The strip between a machine's deck and its front door sill must be closed by a cover. Use the machine's middle, its front face and the deck's top as datums.

1. The sill's underside is 180 mm above the deck. The sill is fitted after the cover, and its height can be set until its end screws are tight.
2. At the right, a post begins at x = 410 mm.
3. At the left, a recessed button panel ends at x = -130 mm. Its sheet lies 22.9 to 24.1 mm behind the front face, and the step between the two must be closed.
4. The deck has M5 threads at x = -90, 140 and 370 mm, 20 mm behind the front. The sill has a nut slot above that line.
5. No fixings may show. People lean on it.

Yearly need: 60.

Hidden fixings call for flanges that turn inward, so the cover is a shallow channel of 1.2 mm DC01 steel. It is laser-cut, bent and powder coated in cream.

The face is 180 mm high and runs from the step to x = 409.5 mm, 0.5 mm short of the post. The sill is lowered onto the cover and then tightened, which takes up the coating and the bends' tolerance. Top and bottom flanges, 30 mm deep, stiffen it against a leaning hand. Each has three 5.5 mm holes 20 mm behind the face, so screws go into deck and sill from inside.

At the left a third flange, 24.1 mm deep, reaches the back of the button panel's sheet and closes the step except at its two ends. The flanges stop 3 mm short of the corners that they share. The blank then folds without its edges meeting, and no weld is needed. But this leaves a slit at the top and bottom of the step, 3 mm high and 23 mm from front to back. Both are therefore filled from the front with cream neutral-cure silicone once the sill is tight, which closes the step to its ends. The silicone must be cut before the cover can come off again.

The model, in OpenSCAD:

```openscad
// Front fascia.

$fn = 96;

CLEARANCE_5 = 5.5;
WIDTH = 900;
DEPTH = 840;
POST = 40;
POST_SLOT = 8.2;
POST_X = (WIDTH - POST) / 2;  // centres of the corner posts
POST_Y = (DEPTH - POST) / 2;
INNER_X = POST_X - POST / 2;
DECK_Z = 705;
SILL_Z = 905;
SHEET_T = 1.2;  // panels and guards: thickness, inside bend radius
SHEET_R = 1.2;
FASCIA_H = SILL_Z - POST / 2 - DECK_Z;
FASCIA_FLANGE = 30;
FASCIA_STEP_X = -130;
FASCIA_X = INNER_X - 0.5;
FASCIA_SCREW = POST / 2;  // behind the face, in line with the sill's slot
BUTTON_PANEL_Y = -POST_Y + POST_SLOT / 2 - SHEET_T;  // its top edge bears on the rear lip of the sill's slot
FRONT_FASCIA_SCREW_X = [for (k = [-1 : 1]) 140 + k * 230];
BEND_ROOM = SHEET_T + SHEET_R + 0.6;  // flanges that meet at a corner end this far from it; silicone fills the slits when the sill is tight
eps = 0.01;

// A rectangle with all corners rounded, inset from the given size.
module rounded(size, r, inset = 0) {
    offset(r = r) offset(delta = -r - inset) square(size);
}

// Section of a sheet with square bends: the part of a closed tube that lies within size.
module folded(size, tube, t = SHEET_T, r = SHEET_R) {
    intersection() {
        square(size);
        difference() {
            rounded(tube, r + t);
            rounded(tube, r, t);
        }
    }
}

module along_x(xs) {
    translate([xs[0], 0, 0])
        rotate([90, 0, 90])
            linear_extrude(height = xs[1] - xs[0])
                children();
}

module along_z(zs) {
    translate([0, 0, zs[0]])
        linear_extrude(height = zs[1] - zs[0])
            children();
}

step = [FASCIA_X - FASCIA_STEP_X, DEPTH / 2 + BUTTON_PANEL_Y + SHEET_T];

difference() {
    union() {
        // face with top and bottom flanges
        along_x([FASCIA_STEP_X + BEND_ROOM, FASCIA_X])
            folded([FASCIA_FLANGE, FASCIA_H], [2 * FASCIA_FLANGE, FASCIA_H]);

        // face with the flange at its left end
        along_z([BEND_ROOM, FASCIA_H - BEND_ROOM])
            translate([FASCIA_STEP_X, 0])
                folded(step, 2 * step);
    }

    // screw holes through both flanges
    for (x = FRONT_FASCIA_SCREW_X)
        translate([x, FASCIA_SCREW, -eps])
            cylinder(d = CLEARANCE_5, h = FASCIA_H + 2 * eps);
}
```
